A small drag chain brings three sensor leads from a moving lift to its fixed backplate. This part holds the fixed end of the chain. 20 a year.

Datum: the backplate's rear face, its right edge, and the height of its two threads.

- M4 threads in the rear face, 8 and 22 mm in from the edge.
- The chain's end bracket, 16 mm wide, sits on a plane 61 mm outside the edge and faces inwards. Its two M3 screws are 74 mm ahead of the rear face, at heights −1 and +7 mm.
- A cable clip with one M3 screw goes on the same plane, 34 mm ahead and 9 mm up.
- Chain and leads pull with about 5 N.
- Behind the plate, a rib starts 21 mm above the threads. The cabinet frame is 98 mm outside the edge.

The threads are behind the plate, and the chain hangs beside and ahead of it. One bend joins the two: a leg along the rear face, then a leg forwards past the plate's edge. That makes it a laser-cut strip with a single fold, where a milled angle would turn most of a block into chips.

The sheet is 3 mm 5052, which folds well at the 4 mm inside radius and takes M3 threads directly, so no nuts are needed behind the chain. The strip is 28 mm high and stays 7 mm under the rib. A 5 N side pull at the chain moves its end by about 0.6 mm, with both legs bending, which a drag chain tolerates.

The leg runs 13 mm past the chain's screws, so the end bracket is supported over its whole 16 mm width. The plate's screws pass through 4.5 mm holes. Tumbling takes off the sharp edges near the leads.

CAD program (FreeCAD, mm):

```python
"""Chain bracket.

The origin lies 90 mm in from the backplate's right edge, 12 mm ahead of its rear face and 112 mm below its two threads; x points out past that edge, y to the rear and z up.
"""

import math

import FreeCAD as App
import Part
from FreeCAD import Vector

X = Vector(1, 0, 0)
Y = Vector(0, 1, 0)

CLEARANCE = {3: 3.4, 4: 4.5, 5: 5.5, 6: 6.6, 8: 9}
BACK_T = 12
CARRIAGE_W = 150
ARM_T = 8
ARM_X = CARRIAGE_W / 2 + ARM_T
LIFT_CHAIN_Y = -62
BRACKET_CHAIN_Z = 111
CHAIN_BRACKET_X, CHAIN_BRACKET_Y, CHAIN_BRACKET_Z, CHAIN_BRACKET_T = (61, ARM_X + 68), -75, (98, 126), 3
CHAIN_BRACKET_SCREWS = [Vector(x, BACK_T, sum(CHAIN_BRACKET_Z) / 2) for x in (68, 82)]
BRACKET_CLIP = Vector(CHAIN_BRACKET_X[1], -22, 121)
CHAIN_HOLES = (-8, 0)


def holes(points, way, d, depth):
    return [Part.makeCylinder(d / 2, depth, p, way) for p in points]


(x0, x1), (z0, z1), t = CHAIN_BRACKET_X, CHAIN_BRACKET_Z, CHAIN_BRACKET_T
knee, rear = 2 * t + 1, BACK_T + t
bend = Vector(x1 + t - knee, rear - knee, z0)


def on_bend(r, angle):
    """The point of the bend at radius r and that angle from x."""
    a = math.radians(angle)
    return bend + Vector(r * math.cos(a), r * math.sin(a), 0)


outer = [on_bend(knee, a) for a in (90, 45, 0)]
inner = [on_bend(knee - t, a) for a in (0, 45, 90)]
leg = Part.makePolygon([
    outer[2],
    Vector(x1 + t, CHAIN_BRACKET_Y, z0),
    Vector(x1, CHAIN_BRACKET_Y, z0),
    inner[0],
])
back = Part.makePolygon([
    inner[2],
    Vector(x0, BACK_T, z0),
    Vector(x0, rear, z0),
    outer[0],
])
section = Part.Wire(
    [Part.Arc(*outer).toShape()] + leg.Edges + [Part.Arc(*inner).toShape()] + back.Edges
)
p = Part.Face(section).extrude(Vector(0, 0, z1 - z0))

chain_holes = [Vector(x1, LIFT_CHAIN_Y, BRACKET_CHAIN_Z - y) for y in CHAIN_HOLES]
p = p.cut(
    holes(CHAIN_BRACKET_SCREWS, Y, CLEARANCE[4], t)
    + holes([BRACKET_CLIP, *chain_holes], X, 3, t)  # M3
)

result = p
Part.show(result)
```
